- Carries half of a small drone's tail, on the right; 300 a year.
- y aft from the wing's datum, z up from the ground line. Body and wing root clamp it in a 5 mm gap.
- Joiner tubes pass through: 7 mm at (23, 34), 4 mm at (104, 35).
- A wing tongue, 8 mm wide and 2.5 mm thick, passes at (45, 33.3). Two cable plugs, of 4.3 × 3.2 mm and 3 × 3.2 mm, pass at (59.5, 38).
- A stabiliser tab enters the inner face 2.7 mm deep: y 280 to 316, z 32 to 42, square corners. It sets the tail's angle.
- A fin is glued to the inner face from about y = 257 aft.
- A propeller turns 10 mm inboard of the inner face near y = 196; nothing may stand proud there.
- Load: 4 N down at y = 313.

The load bends the boom by 4 N × 209 mm = 836 N·mm at the rear joiner. A 5 mm foam board, 25 mm deep there, would see 1.6 MPa, more than I want to leave to foam. So the inner face has two grooves, 0.5 mm deep, for carbon strips of 3 × 0.5 mm. They lie 17.5 mm apart and take 48 N each, 32 MPa, flush beside the propeller.

Round each joiner a seat 1.5 mm deep takes a plywood doubler, since a tube would work its hole oval in bare foam.

The mortise is 3 mm deep with 0.1 mm of play round the tab. A round cutter can't leave square corners, so grooves run 1.7 mm past both ends. The different depths call for routing. The outline runs from y = -6 to 328, and the tongue's slot is 10.2 × 3.4 mm.

The part in CadQuery (millimetres):

```python
"""Right boom."""

import math

import cadquery as cq

BOARD = 5  # white foam board of booms, fins, tip plates and elevator
CHORD_Z = 35
ROUTED_R = 1.7  # corners of routed pockets
FRONT_SPAR = (23, 34, 7, 6, 100)  # joiner: y, z, diameter, bore, reach into the wing; 155 MPa at 8 g, 430 MPa in a stall at top speed; it leaves 5 of foam over its slot in the wing
REAR_SPAR = (104, CHORD_Z, 4, 3, 45)
LOCK = (53.5, 45, 32)  # the wing's screw: x, y, underside of the tongue that it passes
ANCHOR = (8, 2.5, 4.6)
TONGUE_PLAY = 0.5
ROOT_HOLE = (59.5, 38, 8)  # y, z, diameter of the hole that the cable plugs pass
BOOM = [(-6, 30.5, 5), (-6, 39.5, 5), (6, 44.5, 30), (38, 50, 120), (328, 44, 2), (324, 25, 4), (38, 23, 120), (6, 26.5, 30)]
STAB = (273, 323, 42, 10)  # leading edge, hinge, top, thickness
STAB_TAB, TAB_PLAY, TAB_DEEP = (280, 316), 0.1, 3  # it passes the fin into a mortise of the boom, which sets the tail's incidence
STRIP, STRIP_LINES = (3, 0.5), [((30, 45.6), (275, 41.8)), ((30, 26.7), (275, 27.7))]  # two carbon flanges in a boom's inner face
DOUBLERS, DOUBLER_T = [(15.5, 35.5, 29, 42), (88, 115, 29.5, 41)], 1.5  # plywood round the joiners, in the same face: y from, to, z from, to
GROOVE_W = 3.4  # width of all grooves and of the tongue's slot


def pocket(y0, y1, z0, z1, radius, depth):
    """A routed pocket in the inner face."""
    return (
        cq.Workplane(origin=(-depth / 2, (y0 + y1) / 2, (z0 + z1) / 2))
        .box(depth, y1 - y0, z1 - z0)
        .edges("|X")
        .fillet(radius)
    )


def groove(a, b, depth):
    """A groove in the inner face, its end arcs centred on a and b."""
    dy, dz = b[0] - a[0], b[1] - a[1]
    return (
        cq.Workplane("YZ")
        .center((a[0] + b[0]) / 2, (a[1] + b[1]) / 2)
        .slot2D(math.hypot(dy, dz) + GROOVE_W, GROOVE_W, math.degrees(math.atan2(dz, dy)))
        .extrude(-depth)
    )


boom = cq.Workplane("YZ").polyline([c[:2] for c in BOOM]).close().extrude(-BOARD)
for y, z, r in BOOM:
    boom = boom.edges(cq.selectors.NearestToPointSelector((-BOARD / 2, y, z))).fillet(r)

# seats of the doublers
play = 0.2
for y0, y1, z0, z1 in DOUBLERS:
    boom = boom.cut(pocket(y0 - play, y1 + play, z0 - play, z1 + play, ROUTED_R + play, DOUBLER_T))

# mortise of the stabiliser
y0, y1 = STAB_TAB[0] - TAB_PLAY, STAB_TAB[1] + TAB_PLAY
low, top = STAB[2] - STAB[3] - TAB_PLAY, STAB[2] + TAB_PLAY
boom = boom.cut(pocket(y0, y1, low, top, ROUTED_R, TAB_DEEP))

# grooves, the reliefs at the mortise's corners, slot of the wing's anchor
for a, b in STRIP_LINES:
    boom = boom.cut(groove(a, b, STRIP[1]))
for z in (low + GROOVE_W / 2, top - GROOVE_W / 2):
    boom = boom.cut(groove((y0, z), (y1, z), TAB_DEEP))
reach = ANCHOR[0] / 2 + TONGUE_PLAY - 1.1
anchor_z = LOCK[2] + ANCHOR[1] / 2
boom = boom.cut(groove((LOCK[1] - reach, anchor_z), (LOCK[1] + reach, anchor_z), BOARD + 0.2))

# holes of the joiners and the cable plugs
for y, z, d in [*[(y, z, d + 0.1) for y, z, d, *_ in (FRONT_SPAR, REAR_SPAR)], ROOT_HOLE]:
    boom = boom.cut(cq.Workplane("YZ").center(y, z).circle(d / 2).extrude(-BOARD))

result = boom
```
